Fifteen of these go into every relay socket, 4.5 million a year. Each one pulls up a tapped steel cage to clamp a wire, at 0.7 N m, by a 3.5 x 0.6 mm blade or a PZ1 driver.

Measure from the tip, z 0, which bears on a brass tongue. The cage's thread is M3 x 0.5. With the terminal open it ends at z 2.02, and it rises 3.7 mm as the clamp shuts. A plastic shoulder with a 3.2 mm hole has its top at z 7.9 and should take the driver's push. The well above is 4.6 mm across.

Two plastic lips at z 10.9, 4.2 mm apart, must keep the screw in. It's pressed past them once, down a ramp. If somebody keeps undoing it, it must come off its thread before it strains them.

Cold heading with a rolled thread is the way to make millions of small screws. 23MnB4 is hardened to 32 HRC for the torque.

The shank is 8 mm long, so the head's underside sits 0.1 mm over the shoulder. The head is 4.4 mm across, which catches each lip by 0.1 mm and still passes the well. A 0.2 mm chamfer on its lower edge helps it past the lips. At 2.3 mm high it leaves the screw about 0.8 mm of lift.

The first 1.4 mm is a plain point, 2.2 mm across. With the cage at its lowest, the thread lets go after about 0.6 mm of lift, before the head meets the lips. The point presses on the brass with 1,170 / 3.8 = 310 MPa at full torque.

A slot 0.75 mm wide and 0.9 mm deep takes the blade. A cross 3 mm wide and 1.5 mm deep takes the PZ1 tip.

CAD program (FreeCAD, mm):

```python
"""Screw."""

import FreeCAD as App
import Part
from FreeCAD import Vector

THREAD = 3
SHANK = 8
HEAD_D = 4.4
HEAD_H = 2.3
POINT_D, POINT_L = 2.2, 1.4  # on its plain point an undone screw runs off the thread before its head strains the lips
CROSS, CROSS_W, CROSS_DEEP, SLOT_DEEP = 3, 0.75, 1.5, 0.9  # a slot for a 3.5 x 0.6 blade, and a straight-walled cross round the cone of a PZ1 tip


def screw_profile(shank_d=THREAD):
    r, head, top = shank_d / 2, HEAD_D / 2, SHANK + HEAD_H
    return [(0, 0), (POINT_D / 2, 0), (POINT_D / 2, POINT_L - 0.2), (r, POINT_L + 0.2), (r, SHANK), (head - 0.2, SHANK), (head, SHANK + 0.2), (head, top - 0.3), (head - 0.3, top), (0, top)]


def cross_outline():
    a, b = CROSS / 2, CROSS_W / 2
    arm = [(2 * b, -b), (a, -b), (a, b), (2 * b, b)]
    return [(x * c - y * s, x * s + y * c) for c, s in ((1, 0), (0, 1), (-1, 0), (0, -1)) for x, y in arm]


def polygon_face(points):
    return Part.Face(Part.makePolygon(points + points[:1]))


profile = polygon_face([Vector(x, 0, z) for x, z in screw_profile()])
screw = profile.revolve(Vector(0, 0, 0), Vector(0, 0, 1), 360)

cross = polygon_face([Vector(x, y, SHANK + HEAD_H) for x, y in cross_outline()])
screw = screw.cut(cross.extrude(Vector(0, 0, -CROSS_DEEP))).removeSplitter()

slot = Part.makeBox(2 * HEAD_D, CROSS_W, 2 * SLOT_DEEP, Vector(-HEAD_D, -CROSS_W / 2, SHANK + HEAD_H - SLOT_DEEP))
screw = screw.cut(slot).removeSplitter()

result = screw
Part.show(result)
```
